Two M12 eye bolts pull down the packing gland of a gate valve. Your part bridges them and presses on the gland.

Datum is the gland's flat top, on the stem's axis. That top is a ring from 37.5 to 58 mm in diameter. The stem, 36 mm, moves up and down through the middle and must not be touched. The bolts stand 58 mm either side of the axis and end 46 mm above the datum; a nut 10.8 high goes on each. Each bolt pulls with up to 8.5 kN. They swing outward for repacking, once the nuts are off and your part has been lifted. The legs of the valve's yoke limit the width, square to the line of the bolts, to 100 mm. It lives outdoors. We need 300 a year.

This is a short beam, loaded at its ends and supported by the gland in the middle. A flat plate does the job, laser cut from S355 and painted against the weather.

The weak section runs across the stem hole. Each bolt pulls 58 mm out, and the gland pushes back at about 16 mm, so the moment is 8.5 kN × 42 mm = 360 N m. The plate is 70 wide there with a 40 mm hole, which leaves 30 mm of metal. At 25 mm thick the section modulus is 3,125 mm³ and the stress 115 MPa. With the nut on top that uses 36 of the 46 mm of bolt.

The 40 mm hole clears the stem by 2 mm all round and still leaves a broad ring on the gland. The outline is a 70 mm disc that runs by tangents into two 30 mm ears, with 13.5 mm holes for the bolts.

CAD program (build123d, mm):

```python
"""Gland flange."""

from math import acos, cos, degrees, radians, sin
from build123d import *

EYE_X = 58
GLAND_FLANGE_T = 25
DOWN = (Align.CENTER, Align.CENTER, Align.MAX)


def polar(r, angle):
    return r * cos(radians(angle)), r * sin(radians(angle))


def corners(x, y):
    return [(x, y), (-x, y), (-x, -y), (x, -y)]


def bore(d, depth):
    Cylinder(d / 2, depth, align=DOWN, mode=Mode.SUBTRACT)


def eared(d, reach, ear_d):
    """A disc with an ear at each end of x, joined by tangents."""
    angle = degrees(acos((d - ear_d) / 2 / reach))
    (x0, y0), (x1, y1) = polar(d / 2, angle), polar(ear_d / 2, angle)
    with BuildSketch() as outline:
        with BuildLine():
            for s in (-1, 1):
                ThreePointArc((-x0, s * y0), (0, s * d / 2), (x0, s * y0))
                ThreePointArc((s * (reach + x1), y1), (s * (reach + ear_d / 2), 0), (s * (reach + x1), -y1))
            for start, end in zip(corners(x0, y0), corners(reach + x1, y1)):
                Line(start, end)
        make_face()
    return outline.sketch


def gland_flange_blank():
    with BuildSketch() as blank:
        add(eared(70, EYE_X, 30))
        Circle(20, mode=Mode.SUBTRACT)
    return blank.sketch


with BuildPart() as flange:
    extrude(gland_flange_blank(), GLAND_FLANGE_T, dir=(0, 0, 1))
    with Locations((0, 0, GLAND_FLANGE_T)), GridLocations(2 * EYE_X, 1, 2, 1):
        bore(13.5, GLAND_FLANGE_T)

result = flange.part
```
